This housing joins a stepping motor's stator to the cover that carries its brake. Datum: shaft axis and the stack's rear face, z rearward, y up.

- Stack: 84.4 mm fluted square, flute walls 27.7 mm from the axis, bore 52.2. The 52 mm rotor turning in it ends at z = -4. M5 tie screws at (37.5, 22) and quarter turns reach z = 10.9.
- Bearing 35 x 11 from z = 2.5, loaded 54 N; its spring and shim take 2.2 mm behind it.
- Coil ends and board reach z = 12.1, the board's pegs 13.1. The board is an octagon 72.8 mm across flats, with a 55 mm bore. A plug 9.2 x 6.7 stands on the board at radius 32, angle -22.5°, to z = 29.7.
- Cover at z = 42.5: spigot 75.95 x 2.5, M4 screws in line with the tie screws. Its four 9 mm bosses, at radius 21.5 and angles 45, 135, 250 and 315°, reach in to z = 39. It must fit one way only.
- Connector at z = 27.5, y = 41.8: 13.6 mm tail, M2.5 screws on a 16 mm square.
- Five loose leads must not touch the turning 14 mm shaft.
- One M4 earth screw inside, one outside.
- Brake torque 12.3 N m.
- 6,000 a year.

The part is a box with rooms at both ends and close seats in the middle. At 6,000 a year that suits die-cast A380, with only the seats, faces, pads and holes machined.

A 3.5 mm web from z = 14.7 divides the coil room from the terminal room, and both are cored from their open ends with 2° of draft. The bearing hub stands forward on the web, and ribs carry its outer spigot of 52.18 mm, which enters the stator bore. Seat, spigot and stator face are turned in one chucking, so the bearing runs true to the stator. The seat's floor is at z = 15.7, the bearing's end plus 2.2 mm.

A 14 x 11 mm window in the web passes the plug. A cast tube of 26.6 mm bore surrounds the shaft and keeps the leads off it. The screw lobes are cored from both ends, then tapped M5 in front and M4 behind. Flat pads on top seat the connector and the outer earth screw; a boss on the web takes the inner one.

The model, in build123d:

```python
"""Rear housing; z = 0 is the stack's rear face.

HOUSING_AT and the stations of the bearings, rotor, connector and outer earth screw count from the motor's mounting face, 93 mm further forward.
"""

import math
from build123d import *

FLANGE_L = 15
SHEET = 0.5  # thickness of all laminations
STATOR_SHEETS = 156
STACK_L = STATOR_SHEETS * SHEET  # stacked to this height +-0.25 under the press, with a sheet more or less as the strip runs
HOUSING_AT = FLANGE_L + STACK_L
HOUSING_L = 42.5
FRAME = 85
FLUTE = 28  # from the axis to the walls of the four corner flutes
FLUTE_R = 4
LOBE_R = 3.5
TIE = (37.5, 22)  # one tie screw; the others follow at quarter turns
TIE_D = 5
STOCK = 0.5  # on faces that are machined
WALL = 3.6
CORE_DRAFT = 2
CORE_FILLET, ROOT_FILLET = 1.2, 0.8
PIN_STOCK = 0.1  # at the mouth of a cored hole
ROOM_DIAGONAL = 37.4  # from the axis to the inner walls behind the flutes
HUB_D = 43
RIB_W = 4
LEAD_IN = 0.5
RELIEF_W, RELIEF_DEPTH = 1, 0.25  # at shoulders that a sharp edge seats on
BEARING_D = 35
BEARING_W = 11
SEAT_D = BEARING_D + 0.01
FRONT_BEARING_AT = 2
WAVE_FITTED = 1.7  # squeezed to this from 3.8, the washer preloads both bearings with 60 N (53 to 67 N over the stack's heights)
SHIM_T = 0.5
STATOR_BORE = 52.2
SPIGOT_D, SPIGOT_L = STATOR_BORE - 0.02, 3  # both housings centre in the stator bore
POLES = 8
HEADER_ANGLE = -22.5
CORE_SHEETS = 32
CORE_L = CORE_SHEETS * SHEET
MAGNET_L = 3
SPACER_L = 6
ROTOR_AT = FRONT_BEARING_AT + BEARING_W + SPACER_L
ROTOR_L = 4 * CORE_L + 2 * MAGNET_L  # the four cores are stacked to height and matched to this +-0.25
CORE_SEAT_L = ROTOR_L + 0.5  # both spacers lie on its shoulders, so the height of the cores moves no bearing
REAR_BEARING_AT = ROTOR_AT + CORE_SEAT_L + SPACER_L
HOUSING_DRAFT = 0.7
PINS_MEET, PIN_TIP = 28, 2.5  # the screw lobes are cored through from both ends
SEAT_FLOOR = REAR_BEARING_AT + BEARING_W + WAVE_FITTED + SHIM_T - HOUSING_AT
WEB_AT, WEB_T, WEB_HOLE = SEAT_FLOOR - 1, 3.5, 26
GUARD_BORE, GUARD_D, GUARD_TOP = 26.6, 33.6, HOUSING_L - 1.5  # a cast tube keeps the leads off the turning shaft
REGISTER_D, REGISTER_L = 76, 2.5
GUARD_RIB_ANGLE, GUARD_RIB_R, GUARD_RIB_W = 225, 20.5, 4.4  # meets a boss of the cover in all but the right position
WINDOW_W, WINDOW_DEPTH, WINDOW_R = 14, 11, 33  # passes the phase header and its plug
PAD_HEIGHT = 41.8  # from the axis to the milled pads on top
CONNECTOR_AT, CONNECTOR_HOLE, CONNECTOR_PITCH = 120.5, 14, 16  # M17 flange receptacle
CONNECTOR_PAD, PAD_CORNER = 24, 3
EARTH_AT, EARTH_OFFSET = 111, -16.5
EARTH_PAD_L, EARTH_PAD_W, EARTH_PAD_SHIFT = 21, 12, -3.5
EARTH_BOSS_W, EARTH_BOSS_FROM = 8, 30.5
PE_ANGLE, PE_R, PE_BOSS_D, PE_BOSS_H = 180, 30, 9, 5  # inner earth screw
PITCH = {2.5: 0.45, 4: 0.7, 5: 0.8}
DRILL_POINT = 140
TIE_TAP = 12.5
COVER_TAP = 11
EARTH_TAP = 7.4
ON_BASE = (Align.CENTER, Align.CENTER, Align.MIN)
BELOW = (Align.CENTER, Align.CENTER, Align.MAX)


def tan(angle):
    return math.tan(math.radians(angle))


def polar(radius, angle):
    return radius * math.cos(math.radians(angle)), radius * math.sin(math.radians(angle))


def turned(point, angle):
    """A point, with its corner radius if it has one, turned about the origin."""
    c, s = polar(1, angle)
    return (c * point[0] - s * point[1], s * point[0] + c * point[1], *point[2:])


def quarters(*points):
    return [turned(p, a) for a in (0, 90, 180, 270) for p in points]


def outline(corners, plane=Plane.XY):
    """A sketch through corners (x, y) or (x, y, radius)."""
    with BuildSketch(plane) as sketch:
        Polygon(*[c[:2] for c in corners], align=None)
        for radius in sorted({c[2] for c in corners if len(c) > 2}):
            spots = [Vector(c[:2]) for c in corners if c[2:] == (radius,)]
            fillet([v for v in sketch.vertices() if any((Vector(v) - p).length < 1e-6 for p in spots)], radius)
    return sketch.sketch


def section(corners):
    """Half a section (radius, z), to be revolved about z."""
    return outline(corners, Plane.XZ)


def ring_section(bore, outside, z0, z1):
    return section([(bore / 2, z0), (outside / 2, z0), (outside / 2, z1), (bore / 2, z1)])


def body_corners(inset):
    """The fluted square, moved inward by inset."""
    half, wall, lobe = FRAME / 2 - inset, FLUTE - inset, LOBE_R - inset
    return quarters((half, wall, lobe), (wall, wall, FLUTE_R + inset), (wall, half, lobe))


def room_sketch(z):
    """The inside of a housing: it clears the coil formers, and cores out the lobes that have no screw."""
    half, wall, diagonal = FRAME / 2 - WALL, FLUTE - WALL, ROOM_DIAGONAL * math.sqrt(2)
    return outline(quarters((half, diagonal - half, 5), (wall, diagonal - wall, 7), (wall, half, 2.5)), Plane.XY.offset(z))


def drill_depth(d, thread_depth):
    return thread_depth + 3 * PITCH[d]


def tapped_hole(d, depth):
    """A blind tapped hole that runs from the origin toward -z."""
    core, bottom = (d - PITCH[d]) / 2, -drill_depth(d, depth)
    with BuildPart() as hole:
        revolve(section([(0, 0), (d / 2, 0), (d / 2, -depth), (core, -depth), (core, bottom), (0, bottom - core / tan(DRILL_POINT / 2))]), Axis.Z)
    return hole.part


def lead_in(d, size):
    """The chamfer at the mouth of a hole that runs from the origin toward -z."""
    with BuildPart() as cone:
        Cone(d / 2, d / 2 + size, size, align=BELOW)
    return cone.part


def bearing_hub(height):
    """The cast hub of a bearing, standing on z = 0, with a rib toward each pole; the ribs' tips become the spigot."""
    with BuildPart() as hub:
        with BuildSketch() as root:
            Circle(HUB_D / 2 + height * tan(CORE_DRAFT))
            with PolarLocations(0, POLES // 2, angular_range=180):
                Rectangle(FRAME, RIB_W + 2 * height * tan(CORE_DRAFT))
            Circle(SPIGOT_D / 2 + 0.3 + height * tan(CORE_DRAFT), mode=Mode.INTERSECT)
            fillet(root.vertices().filter_by(lambda v: abs(v.Y) > 1), 1.2)
        extrude(amount=height, taper=CORE_DRAFT)
    return hub.part


def hub_foot(casting, z):
    """The edges where a bearing's hub stands on its floor."""
    return casting.edges().filter_by_position(Axis.Z, z, z).filter_by(lambda e: math.hypot(e.center().X, e.center().Y) < SPIGOT_D / 2 + 2)


def core_pin(drill, depth, tip=None):
    """A cored lead for a drill: it runs from the origin toward -z."""
    mouth = drill / 2 - PIN_STOCK
    with BuildPart() as pin:
        Cone(tip / 2 if tip else mouth - depth * tan(CORE_DRAFT), mouth, depth, align=BELOW)
    return pin.part


def cast_pocket(sketch, depth):
    """What a die's core leaves: drafted, and rounded at the floor. A negative depth runs toward -z."""
    with BuildPart() as pocket:
        extrude(sketch.faces()[0] if depth > 0 else -sketch.faces()[0], abs(depth), taper=CORE_DRAFT)
        fillet(pocket.faces().sort_by(Axis.Z)[-1 if depth > 0 else 0].edges(), CORE_FILLET)
    return pocket.part


def rear_housing_casting():
    front, rear, hub_top = -STOCK, HOUSING_L + STOCK, -SPIGOT_L - STOCK
    web_rear, earth = WEB_AT + WEB_T, EARTH_AT - HOUSING_AT
    with BuildPart() as casting:
        extrude(outline(body_corners(0), Plane.XY.offset(front)), rear - front, taper=HOUSING_DRAFT)
        add(cast_pocket(room_sketch(front), WEB_AT - front), mode=Mode.SUBTRACT)  # coil ends and board
        add(cast_pocket(room_sketch(rear), web_rear - rear), mode=Mode.SUBTRACT)  # terminal room
        with Locations(Plane.XY.offset(WEB_AT).rotated((180, 0, 0))):
            add(bearing_hub(WEB_AT - hub_top))
        fillet(hub_foot(casting, WEB_AT), ROOT_FILLET)
        with Locations(*quarters(TIE)):
            with Locations(Location((0, 0, front), (180, 0, 0))):
                add(core_pin(TIE_D - PITCH[TIE_D], PINS_MEET - front, PIN_TIP), mode=Mode.SUBTRACT)
            with Locations((0, 0, rear)):
                add(core_pin(4 - PITCH[4], rear - PINS_MEET, PIN_TIP), mode=Mode.SUBTRACT)
        mouth, hole = SEAT_D / 2 - 0.3, WEB_HOLE / 2 - STOCK
        revolve(section([(0, hub_top), (mouth, hub_top), (mouth - 0.5, SEAT_FLOOR - STOCK, 0.8), (hole, SEAT_FLOOR - STOCK), (hole - 0.2, web_rear), (0, web_rear)]), Axis.Z, mode=Mode.SUBTRACT)
        # guard tube, with the rib that clocks the cover
        with BuildSketch(Plane.XY.offset(web_rear)) as guard:
            Circle(GUARD_D / 2)
            with PolarLocations(GUARD_RIB_R, 1, GUARD_RIB_ANGLE):
                SlotOverall(GUARD_RIB_R, GUARD_RIB_W, align=(Align.MAX, Align.CENTER))
            fillet(guard.vertices().filter_by(lambda v: abs(v.Y) > 1 and math.hypot(v.X, v.Y) < GUARD_D / 2 + 0.1), CORE_FILLET)
        extrude(amount=GUARD_TOP - web_rear, taper=CORE_DRAFT)
        fillet(casting.edges(Select.LAST).filter_by_position(Axis.Z, web_rear, web_rear), ROOT_FILLET)
        with Locations((0, 0, web_rear)):
            Cone(GUARD_BORE / 2, GUARD_BORE / 2 + (GUARD_TOP - web_rear) * tan(CORE_DRAFT), GUARD_TOP - web_rear, align=ON_BASE, mode=Mode.SUBTRACT)
        fillet(casting.edges().filter_by_position(Axis.Z, GUARD_TOP, GUARD_TOP), 0.6)
        # bosses for the two earth screws
        with BuildSketch(Plane.XY.offset(web_rear)):
            with Locations(polar(PE_R, PE_ANGLE)):
                Circle(PE_BOSS_D / 2 + PE_BOSS_H * tan(CORE_DRAFT))
        extrude(amount=PE_BOSS_H, taper=CORE_DRAFT)
        fillet(casting.edges(Select.LAST).sort_by(Axis.Z)[0], ROOT_FILLET)
        with BuildSketch(Plane.XY.offset(web_rear)):
            with Locations((EARTH_OFFSET, EARTH_BOSS_FROM)):
                RectangleRounded(EARTH_BOSS_W, PAD_HEIGHT - EARTH_BOSS_FROM - 1, 1.5, align=(Align.CENTER, Align.MIN))
        extrude(amount=earth + EARTH_BOSS_W / 2 - web_rear, taper=CORE_DRAFT)
        # window in the web for the phase plug
        with BuildSketch(Plane.XY.offset(web_rear + CORE_FILLET)):
            with PolarLocations(WINDOW_R, 1, HEADER_ANGLE):
                RectangleRounded(WINDOW_DEPTH, WINDOW_W, 2.5)
        extrude(amount=-WEB_T - 2 * CORE_FILLET, taper=CORE_DRAFT, mode=Mode.SUBTRACT)
    return casting.part


def housing_top(station, offset=0):
    """A plane on the milled top of the rear housing; its x is the housing's and its z points up."""
    return Plane((offset, PAD_HEIGHT, station - HOUSING_AT), x_dir=(1, 0, 0), z_dir=(0, 1, 0))


spigot, seat, register = SPIGOT_D / 2, SEAT_D / 2, REGISTER_D / 2
with BuildPart() as housing:
    add(rear_housing_casting())
    # stator face, spigot and bearing seat
    revolve(section([(FRAME, 0), (spigot, 0), (spigot, LEAD_IN - SPIGOT_L), (spigot - LEAD_IN, -SPIGOT_L), (seat + LEAD_IN, -SPIGOT_L), (seat, LEAD_IN - SPIGOT_L), (seat, SEAT_FLOOR),
                     (WEB_HOLE / 2, SEAT_FLOOR), (WEB_HOLE / 2, HOUSING_L), (0, HOUSING_L), (0, -FRAME), (FRAME, -FRAME)]), Axis.Z, mode=Mode.SUBTRACT)
    revolve(ring_section(SPIGOT_D - 2 * RELIEF_DEPTH, FRAME, -RELIEF_W, 0), Axis.Z, mode=Mode.SUBTRACT)
    # cover face and register
    floor = HOUSING_L - REGISTER_L - 0.5
    revolve(section([(register - 3, floor), (register, floor), (register, HOUSING_L - LEAD_IN), (register + LEAD_IN, HOUSING_L), (FRAME, HOUSING_L), (FRAME, FRAME), (register - 3, FRAME)]), Axis.Z, mode=Mode.SUBTRACT)
    with Locations(*quarters(TIE)):
        add(tapped_hole(TIE_D, TIE_TAP), rotation=(180, 0, 0), mode=Mode.SUBTRACT)
        with Locations((0, 0, HOUSING_L)):
            add(tapped_hole(4, COVER_TAP), mode=Mode.SUBTRACT)
    with Locations((*polar(PE_R, PE_ANGLE), WEB_AT)):
        Cylinder(4 / 2, WEB_T + PE_BOSS_H, align=ON_BASE, mode=Mode.SUBTRACT)
    # pads for the connector and the earth plate
    with BuildSketch(housing_top(CONNECTOR_AT)):
        RectangleRounded(CONNECTOR_PAD, CONNECTOR_PAD, PAD_CORNER)
        with Locations((EARTH_OFFSET + EARTH_PAD_SHIFT, CONNECTOR_AT - EARTH_AT)):
            RectangleRounded(EARTH_PAD_L, EARTH_PAD_W, PAD_CORNER)
    extrude(amount=2, mode=Mode.SUBTRACT)
    with Locations(housing_top(CONNECTOR_AT)):
        Cylinder(CONNECTOR_HOLE / 2, 6, align=BELOW, mode=Mode.SUBTRACT)
        add(lead_in(CONNECTOR_HOLE, LEAD_IN), mode=Mode.SUBTRACT)
        with GridLocations(CONNECTOR_PITCH, CONNECTOR_PITCH, 2, 2):
            Cylinder(2.5 / 2, 7, align=BELOW, mode=Mode.SUBTRACT)
    with Locations(housing_top(EARTH_AT, EARTH_OFFSET)):
        add(tapped_hole(4, EARTH_TAP), mode=Mode.SUBTRACT)

result = housing.part
```
